This robot forearm carries lift and roll drives. Origin: elbow axis, x toward the tool, heights from foot, mm.

- Elbow gear: ⌀85 register at 403, 16×M4 on ⌀77; fixed ⌀110 ring up to 391, its screw heads to 395; ⌀60 wave generator enters from above. Motor adapter: ⌀114 at 419, spigot ⌀88, 4×M5 on ⌀102.
- x 425, height 374: nut ⌀66, 6×M5 on ⌀75; cup, 4×M4 on ⌀105. Over the nut turns a ⌀106 belt wheel, 390 to 420.
- Bridge, 446: M5 (473,±40) (368,33) (374,−52); dowels ⌀5 (479,±28).
- Motor plates, M5 (−48,0) (47,±8): lift (203.6,−39), 449, turned 10°; roll (170.3,31.7), 481, −1.9°.
- Idler, M5 (−33,0) (−23.3,−23.3) (0,33): (287.1,27.8), 423, −11.4°.
- Underside, 374: duct M5 (139,±22) (163,±13), dowels ⌀5 (152,±17), cables ⌀28 (131,0); stop M8 (203,±38) (186,±24), dowels ⌀10 (208,±17).
- Legs, bracket, earth, 410: M4 (78,±34) (98,±34) (98,±8) (72,0).
- Cover: plane 456 at x 0, falling 2.2°; M4 (470,±58.5) (363,±69) (264,±76) (156,±77) (36,±67).

Circles start on x. Nut 400 N, stop 34 kN. 800 yearly.

So many seats at different heights call for a tray with posts, open at the top. At 800 a year I sand-cast it in A356, treated to T6 for its threads and stop, and mill it where other parts seat.

The lift's 400 N at 425 mm bends the link with 170 N m. Walls of 6 mm, which draft thins to 4.7 mm at the rear rim, and a 9 mm floor carry that, with low ribs on the floor. Round the gear the floor rises into a dome from wall to wall. An 8 mm web there takes the output screws, with the motor adapter's seat above it.

Posts have 1.5° of draft and flared roots, so they leave the sand, and their tops are milled to height. The ten pillars round the cover's screws stand square to the sloping seam and lean 2.2° toward the nose, so 1.5° would hook their front sides 0.7° into the sand, up to 0.9 mm. They have 3.7° of draft about their own axes, which leaves those sides 1.5° and widens the feet at the floor by up to 4.8 mm all round in place of 1.9 mm. The foot at (363,−69) then runs into the bridge's post beside it, so a web joins the two where the sand between them would be too thin to stand. The bridge's front posts merge with the nose wall.

Over the stop the floor thickens to 21 mm. If both dowels share the blow evenly, they press with 34,000 / (2 × 10 × 15) = 113 MPa, under the 165 MPa yield.

Recesses in the flanks let the cover's screws enter from below. The milled edges round the underside and up both sides of each recess are chamfered 0.5 mm for the hands. So is the top edge of each recess, where the screw's seat would else meet the flank in a sharp edge; on the foremost two, where the flank turns into the nose, that chamfer grows to 0.8 mm.

The model, in CadQuery:

```python
"""Outer link."""

import math
import cadquery as cq

LINK_2 = 425
STOCK = 2.5  # on the milled faces of castings
EDGE_BREAK = 0.5  # on the milled edges that a hand meets
FOREARM_UNDER, FOREARM_FLOOR, FOREARM_PARTING, FOREARM_WALL = 374, 383, 430, 6
FOREARM_HALF = [(496, 66, 32), (215, 91, 1300), (-76, 67, 30)]
FOREARM_SOLE_HALF = [(493.5, 63.5, 30), (215, 89, 1300), (-69, 64, 58)]
SEAM_HEIGHT, SEAM_SLOPE = 456, 2.2  # over the elbow axis; it falls toward the nose


def both(half):
    """A list of places with its mirror image across X, anticlockwise."""
    return [*half, *((x, -y, *rest) for x, y, *rest in reversed(half) if y)]


def rounded(corners):
    """The circles (x, y, radius) that round an anticlockwise polygon; a hollow corner gets a negative radius."""
    circles = []
    for before, (x, y, r), after in zip([corners[-1], *corners], corners, [*corners[1:], corners[0]]):
        a, b = ((cq.Vector(*p[:2]) - cq.Vector(x, y)).normalized() for p in (before, after))
        sine = b.cross(a).z
        centre = cq.Vector(x, y) + (a + b) * (r / abs(sine))
        circles.append((centre.x, centre.y, math.copysign(r, sine)))
    return circles


def wraps(circles, grow=0):
    """For a band that runs round the circles in turn: where it meets, passes and leaves each."""
    normals = []
    for (x0, y0, r0), (x1, y1, r1) in zip(circles, [*circles[1:], circles[0]]):
        normals.append(math.atan2(y1 - y0, x1 - x0) - math.acos((r0 - r1) / math.hypot(x1 - x0, y1 - y0)))
    arcs = []
    for (x, y, r), start, end in zip(circles, [normals[-1], *normals], normals):
        sweep = (end - start) % math.tau if r > 0 else -((start - end) % math.tau)
        arcs.append([(x + (r + grow) * math.cos(a), y + (r + grow) * math.sin(a)) for a in (start, start + sweep / 2, end)])
    return arcs


def plan(circles, z=0, grow=0):
    """The outline of that band, at height z."""
    arcs = [[cq.Vector(*p, z) for p in arc] for arc in wraps(circles, grow)]
    edges = []
    for arc, following in zip(arcs, [*arcs[1:], arcs[0]]):
        edges += [cq.Edge.makeThreePointArc(*arc), cq.Edge.makeLine(arc[2], following[0])]
    return cq.Wire.assembleEdges(edges)


def lofted(wires):
    return cq.Solid.makeLoft(wires, True)


def prism(circles, z, height):
    return cq.Workplane("XY").add(plan(circles, z)).toPending().extrude(height).val()


def turned(points):
    """Half a section (radius, z), revolved about Z."""
    return cq.Workplane("XZ").polyline(points).close().revolve(360, (0, 0, 0), (0, 1, 0)).val()


def rod(d, z0, z1, x=0, y=0):
    return cq.Solid.makeCylinder(d / 2, z1 - z0, cq.Vector(x, y, z0))


def slab(z0, z1):
    return cq.Workplane("XY", origin=(0, 0, z0)).box(1400, 600, z1 - z0, centered=(True, True, False)).val()


def group(shapes):
    """Several shapes on one stack, to be cut or joined together."""
    return cq.Workplane("XY").add(list(shapes))


def polar(r, degrees, x=0, y=0):
    return x + r * math.cos(math.radians(degrees)), y + r * math.sin(math.radians(degrees))


def bolt_circle(d, count, first=0, x=0, y=0):
    return [polar(d / 2, first + 360 * k / count, x, y) for k in range(count)]


SEAM = cq.Location((0, 0, SEAM_HEIGHT), (0, 1, 0), SEAM_SLOPE)
SHAFT = cq.Location((LINK_2, 0, 0))


def post(places, r, top, foot=FOREARM_FLOOR - 1):
    """A drafted boss over one place, or a rib over several, with a flared root."""
    lean = (top - foot) * math.tan(math.radians(1.5))
    levels = ((foot, lean + 3), (foot + 3, lean), (top, 0))
    if len(places) == 1:
        boss = turned([(0, foot), *((r + out, z) for z, out in levels), (0, top)])
        return boss.moved(cq.Location((*places[0], 0)))
    return lofted([plan([(*p, r) for p in places], z, out) for z, out in levels])


def carried(frame, places):
    """Places of a sub-assembly, seen from the piece that carries it."""
    return [(frame * cq.Location((*p, 0))).toTuple()[0][:2] for p in places]


TURNS = {"+Z": 0, "-Z": 180}  # about X
PITCH = {3: 0.5, 4: 0.7, 5: 0.8, 6: 1, 8: 1.25, 10: 1.5}
CLEAR = {3: 3.4, 4: 4.5, 5: 5.5, 6: 6.6, 8: 9, 10: 11}
DRILL_POINT = 140


def holes(places, out, level, d, depth, through=True, thread=None):
    """Plain holes in the face at that level."""
    return [(*p, level) for p in places], out, d, depth, through, thread


def tapped(places, out, level, size, depth, through=False):
    pitch = PITCH[size]
    return holes(places, out, level, size - pitch, depth if through else depth + 3 * pitch, through, (size, depth))


def bores(*groups):
    """What drills and taps take away."""
    cuts = []
    for mouths, out, d, full_depth, through, thread in groups:
        r, top = d / 2, 0.5
        steps = [(thread[0] / 2, thread[1])] if thread else []
        steps += [] if thread and through else [(r, full_depth)]
        points = [(0, top)]
        for radius, depth in steps:
            points, top = [*points, (radius, top), (radius, -depth)], -depth
        tip = 0 if through else r / math.tan(math.radians(DRILL_POINT / 2))
        cut = turned([*points, (0, top - tip)])
        cuts += [cut.moved(cq.Location(mouth, (1, 0, 0), TURNS[out])) for mouth in mouths]
    return cuts


MOTOR_COLLAR = 5
OUTPUT_SCREWS = 16
ELBOW_GEAR = dict(flange=110, output=85, height=34, out_places=bolt_circle(77, OUTPUT_SCREWS), cup=62, screw=4, web=8)  # size 25
ADAPTER_D = 114
ADAPTER_PLACES = bolt_circle(102, 4)
ELBOW_GEAR_Z = 369
ELBOW_FACE = ELBOW_GEAR_Z + ELBOW_GEAR["height"]
TIGHT = 0.02
NUT_BODY = 66
NUT_CIRCLE = 75
BRIDGE_UNDER = 446
BELT_PITCH = 5
BELT_CORD = 0.57
# teeth, belt length, upper edge of the teeth
LIFT_STAGE = dict(small=24, large=36, length=600, top=440)
ROLL_FIRST = dict(small=20, large=54, length=425, top=472)
ROLL_SECOND = dict(small=20, large=64, length=500, top=420)


def tip_r(teeth):
    return teeth * BELT_PITCH / math.tau - BELT_CORD


def span(stage):
    """The centre distance that the belt's length gives."""
    free = stage["length"] - (stage["small"] + stage["large"]) * BELT_PITCH / 2
    return (free + math.sqrt(free**2 - 8 * (tip_r(stage["large"]) - tip_r(stage["small"])) ** 2)) / 4


LIFT_UNIT = cq.Location((LINK_2, 0, 0), (0, 0, 1), 10) * cq.Location((-span(LIFT_STAGE), 0, 0))
IDLER_UNIT = cq.Location((LINK_2, 0, 0), (0, 0, 1), -11.4) * cq.Location((-span(ROLL_SECOND), 0, 0))  # the lift belt passes its housing at 6 mm
ROLL_UNIT = IDLER_UNIT * cq.Location((0, 0, 0), (0, 0, 1), 9.5) * cq.Location((-span(ROLL_FIRST), 0, 0))
PULLEY_HUB = 9
PLATE_THICK = 5
LIFT_PLATE_Z, ROLL_PLATE_Z = (stage["top"] + PULLEY_HUB + MOTOR_COLLAR - PLATE_THICK for stage in (LIFT_STAGE, ROLL_FIRST))
PLATE_SLOTS = [(-48, 0), (47, -8), (47, 8)]
IDLER_CIRCLE = 66
IDLER_SLOTS = [polar(IDLER_CIRCLE / 2, angle) for angle in (180, 225, 90)]
LOW_POSTS = 410
IDLER_COLLAR = 5
IDLER_SEAT = ROLL_SECOND["top"] + IDLER_COLLAR
IDLER_FOOT = IDLER_SEAT - 2
RISER_X = -131
RISER_D = 28
YOKE_BEAM = 395
YOKE_PLACES, YOKE_DOWELS, YOKE_DOWEL = both([(203, 38), (186, 24)]), both([(208, 17)]), (10, 30)
EARTH_THREAD = 10.5
DUCT_PLACES, DUCT_SEAT, DUCT_SPOT, DUCT_DOWELS, DOWEL = both([(139, 22), (163, 13)]), 385, 11, both([(152, 17)]), (5, 16)
GEAR_RELIEF = 2
COVER_PLACES = both([(470, 58.5), (363, 69), (264, 76), (156, 77), (36, 67)])  # on the seam
COVER_GRIP = 39.5
SLOT_WIDTH = 10.4
COVER_HOLES = holes(COVER_PLACES, "+Z", 0, CLEAR[4], COVER_GRIP)
ELBOW_POCKET, ELBOW_POCKET_TOP, ELBOW_SEAT, ELBOW_SPOT, ADAPTER_SEAT, NUT_BOSS_TOP = ELBOW_GEAR["flange"] + 4, 397, ELBOW_FACE + ELBOW_GEAR["web"], 88, 419, 388
ELBOW_OUT_HOLES = holes(ELBOW_GEAR["out_places"], "-Z", ELBOW_FACE, CLEAR[ELBOW_GEAR["screw"]], ELBOW_GEAR["web"])
ADAPTER_TAPS = tapped(ADAPTER_PLACES, "+Z", ADAPTER_SEAT, 5, 10.5)
YOKE_TAPS = tapped(YOKE_PLACES, "-Z", FOREARM_UNDER, 8, YOKE_BEAM - FOREARM_UNDER, through=True)
YOKE_DOWEL_HOLES = holes(YOKE_DOWELS, "-Z", FOREARM_UNDER, YOKE_DOWEL[0] - TIGHT, YOKE_DOWEL[1] / 2, through=False)
DUCT_DOWEL_HOLES = holes(DUCT_DOWELS, "-Z", FOREARM_UNDER, DOWEL[0] + 0.05, 7, through=False)
SPLINE_NUT_TAPS = tapped(bolt_circle(NUT_CIRCLE, 6, 0, LINK_2), "-Z", FOREARM_UNDER, 5, NUT_BOSS_TOP - FOREARM_UNDER, through=True)
CUP_PLACES = bolt_circle(105, 4)
CUP_TAPS = tapped(carried(SHAFT, CUP_PLACES), "-Z", FOREARM_UNDER, 4, FOREARM_FLOOR - FOREARM_UNDER, through=True)
DUCT_HOLES = holes(DUCT_PLACES, "-Z", FOREARM_UNDER, CLEAR[5], DUCT_SEAT - FOREARM_UNDER)
BRIDGE_PLACES, BRIDGE_DOWELS = [(48, 40), (-57, 33), (-51, -52), (48, -40)], both([(54, 28)])  # about the shaft
BRIDGE_TAPS = tapped(carried(SHAFT, BRIDGE_PLACES), "+Z", BRIDGE_UNDER, 5, 12)
BRIDGE_DOWEL_HOLES = holes(carried(SHAFT, BRIDGE_DOWELS), "+Z", BRIDGE_UNDER, DOWEL[0] - TIGHT, 9, through=False)
LIFT_PLATE_TAPS = tapped(carried(LIFT_UNIT, PLATE_SLOTS), "+Z", LIFT_PLATE_Z, 5, 13)
ROLL_PLATE_TAPS = tapped(carried(ROLL_UNIT, PLATE_SLOTS), "+Z", ROLL_PLATE_Z, 5, 13)
IDLER_TAPS = tapped(carried(IDLER_UNIT, IDLER_SLOTS), "+Z", IDLER_FOOT, 5, 13.5)
LEG_X = 88
LEG_PLACES, BRACKET_PLACES = both([(LEG_X + 10, 34), (LEG_X - 10, 34)]), both([(LEG_X + 10, 8)])
LEG_TAPS, BRACKET_TAPS = tapped(LEG_PLACES, "+Z", LOW_POSTS, 4, 9.5), tapped(BRACKET_PLACES, "+Z", LOW_POSTS, 4, 9.5)
POST_R = 7.5
FOREARM_EARTH = (72, 0)
FOREARM_EARTH_TAP = tapped([FOREARM_EARTH], "+Z", LOW_POSTS, 4, EARTH_THREAD)


def edges_at(body, *points):
    """The edges nearest to those points and to their mirror images."""
    edges = body.edges().vals()
    return [min(edges, key=lambda edge: edge.distance(cq.Vertex.makeVertex(*p))) for p in both(points)]


FOREARM_PLAN = rounded(both(FOREARM_HALF))


def forearm_body(grow=0):
    """Link 2 from outside, or its room; both run on above the seam."""
    sole = plan(rounded(both(FOREARM_SOLE_HALF)), FOREARM_UNDER - STOCK, grow)
    parting = plan(FOREARM_PLAN, FOREARM_PARTING, grow)
    top = plan(FOREARM_PLAN, 490, grow + (1.5 if grow else -1.2))
    return cq.Workplane(obj=lofted([sole, parting, top]))


def seat_bore(d, mouth, floor, x=0):
    """A bore with a lead-in at its mouth."""
    lead = math.copysign(0.5, floor - mouth)
    bore = turned([(0, mouth), (d / 2 + 0.5, mouth), (d / 2, mouth + lead), (d / 2, floor), (0, floor)])
    return bore.moved(cq.Location((x, 0, 0)))


POSTS = [
    *[(carried(unit, places), z) for unit, z in ((ROLL_UNIT, ROLL_PLATE_Z), (LIFT_UNIT, LIFT_PLATE_Z)) for places in (PLATE_SLOTS[:1], PLATE_SLOTS[1:])],
    *[(carried(SHAFT, places), BRIDGE_UNDER) for places in ([BRIDGE_PLACES[0], BRIDGE_DOWELS[0]], BRIDGE_PLACES[1:2], BRIDGE_PLACES[2:3], [BRIDGE_PLACES[3], BRIDGE_DOWELS[1]])],
    *[(carried(IDLER_UNIT, places), IDLER_FOOT) for places in (IDLER_SLOTS[:2], IDLER_SLOTS[2:])],
    *[(places, LOW_POSTS) for places in (LEG_PLACES[:2], LEG_PLACES[2:], BRACKET_PLACES, [FOREARM_EARTH])],
]
RIBS = [[(52, 22), (112, 22)], [(52, -22), (112, -22)], [(185, 10), (342, 0)], [(266, 82), (266, -82)], [(342, 77), (342, -77)]]
NOSE_CORNERS = carried(SHAFT, both([BRIDGE_PLACES[0], BRIDGE_DOWELS[0], (66, 26), (66, 60), (45, 60)]))  # the bridge's front posts are one with the wall
ELBOW_DOME = both([(0, 0, ELBOW_POCKET / 2 + 8), (5, 70, 12), (-75, 70, 12)])  # over the gear, from wall to wall


def screw_slot(x, y, r):
    """From a cover screw straight out through the wall."""
    return [(x, y, r), (x, y + math.copysign(16, y), r)]


def outer_link_room():
    room = forearm_body(-FOREARM_WALL).cut(slab(300, FOREARM_FLOOR))
    room = room.faces("<Z").edges().fillet(3)
    room = room.cut(group(post(places, POST_R, z + STOCK) for places, z in POSTS))
    room = room.cut(lofted([plan(ELBOW_DOME, FOREARM_FLOOR - 1, 2), plan(ELBOW_DOME, ELBOW_POCKET_TOP + 8)]))
    room = room.cut(group([post([(0, 0)], ADAPTER_D / 2, ADAPTER_SEAT + STOCK), post([(LINK_2, 0)], 45, NUT_BOSS_TOP), post([DUCT_PLACES[k] for k in (1, 0, 3, 2)], 9, DUCT_SEAT + 1.5)]))
    room = room.cut(group(post(places, 10, YOKE_BEAM) for places in (YOKE_PLACES[:2], YOKE_PLACES[2:], both([(YOKE_DOWELS[0][0], 80)]))))
    room = room.cut(group(post(places, 2.5, FOREARM_FLOOR + 4.5) for places in RIBS))
    web = [*carried(SHAFT, BRIDGE_PLACES[2:3]), COVER_PLACES[-2]]  # from a bridge post to the pillar beside it, where sand would be too thin
    room = room.cut(group(post(places, 6, BRIDGE_UNDER - 12) for places in (NOSE_CORNERS[:5], NOSE_CORNERS[5:], web)))
    # The pillars lean 2.2 degrees with the seam, so they have 3.7 of draft
    room = room.cut(group(lofted([plan(screw_slot(x, y, 9), z, lean) for z, lean in ((-90, 6), (STOCK, 0))]).moved(SEAM) for x, y in COVER_PLACES))
    room = room.union(group([rod(NUT_BODY - 2 * STOCK, 355, 400, LINK_2), rod(RISER_D, 355, 395, -RISER_X), rod(110, NUT_BOSS_TOP + 1, BRIDGE_UNDER + 4, LINK_2)]))
    return room.union(group(rod(d - 2 * STOCK, z0, z1) for d, z0, z1 in ((ELBOW_POCKET, 355, ELBOW_POCKET_TOP - STOCK), (ELBOW_GEAR["cup"] + GEAR_RELIEF, 355, 440), (ELBOW_SPOT, ELBOW_SEAT + STOCK, 440))))


def outer_link_hull():
    """Link 2 from outside, with its underside and the recesses for the cover's screws milled."""
    # Up to the seam, and round the posts that rise above it
    hull = forearm_body().cut(slab(0, 80).moved(SEAM))
    hull = hull.union(group(post(places, POST_R + 0.5, z + STOCK + 0.5, FOREARM_PARTING - 10) for places, z in POSTS if z > FOREARM_PARTING))
    hull = hull.cut(slab(300, FOREARM_UNDER))
    return hull.cut(group(prism(screw_slot(x, y, SLOT_WIDTH / 2), -COVER_GRIP, -60).moved(SEAM) for x, y in COVER_PLACES))


def recess_sides(hull):
    """The edges up both sides of each recess."""
    mouths = [SEAM * cq.Location((x + side * SLOT_WIDTH / 2, y + 8, -COVER_GRIP - 10)) for x, y in COVER_PLACES if y > 0 for side in (1, -1)]
    return edges_at(hull, *(mouth.toTuple()[0] for mouth in mouths))


def recess_bevels(sides):
    """What breaks the top edge of each recess, between the chamfers up its sides."""
    bevels = []  # two sides to a recess, in such order that its plane looks outward
    for pair in zip(sides[::2], sides[1::2]):
        a, b = (max(edge.startPoint(), edge.endPoint(), key=lambda p: p.z) for edge in pair)
        flank, half = cq.Plane((a + b) * 0.5, b - a, (b - a).cross(cq.Vector(0, 0, 1))), (b - a).Length / 2 + 0.3
        ends = [[(-half - out, -1, out), (half + out, -1, out), (half + out, EDGE_BREAK + out, out), (-half - out, EDGE_BREAK + out, out)] for out in (-0.8, 1)]
        bevel = lofted([cq.Wire.makePolygon([cq.Vector(*p) for p in corners], close=True) for corners in ends])
        bevels.append(bevel.moved(flank.location))
    return bevels


hull = outer_link_hull()
sides = recess_sides(hull)

# The edges that are broken: round the underside, and round each recess
link = hull.newObject([*hull.faces("<Z").edges().vals(), *sides]).chamfer(EDGE_BREAK)
link = link.cut(group(recess_bevels(sides)))
link = link.cut(outer_link_room())
for places, z in POSTS:
    link = link.cut(prism([(*places[0], POST_R + 1), (places[-1][0] + 0.1, places[-1][1], POST_R + 1)], z, STOCK + 1))
link = link.cut(group([rod(ELBOW_POCKET, 360, ELBOW_POCKET_TOP), rod(ADAPTER_D + 2, ADAPTER_SEAT, 470), rod(ELBOW_GEAR["cup"] + GEAR_RELIEF, 360, 440)]))
link = link.cut(group([seat_bore(ELBOW_GEAR["output"], ELBOW_POCKET_TOP, ELBOW_FACE), seat_bore(ELBOW_SPOT, ADAPTER_SEAT, ELBOW_SEAT), seat_bore(NUT_BODY, FOREARM_UNDER, 400, LINK_2)]))
link = link.cut(group(rod(DUCT_SPOT, DUCT_SEAT, 400, *p) for p in DUCT_PLACES))
link = link.cut(group(cut.moved(SEAM) for cut in bores(COVER_HOLES)))
link = link.cut(group(bores(ELBOW_OUT_HOLES, ADAPTER_TAPS, YOKE_TAPS, YOKE_DOWEL_HOLES, DUCT_DOWEL_HOLES, FOREARM_EARTH_TAP)))
link = link.cut(group(bores(SPLINE_NUT_TAPS, CUP_TAPS, DUCT_HOLES, BRIDGE_TAPS, BRIDGE_DOWEL_HOLES, LIFT_PLATE_TAPS, ROLL_PLATE_TAPS, IDLER_TAPS, LEG_TAPS, BRACKET_TAPS)))

result = link
```
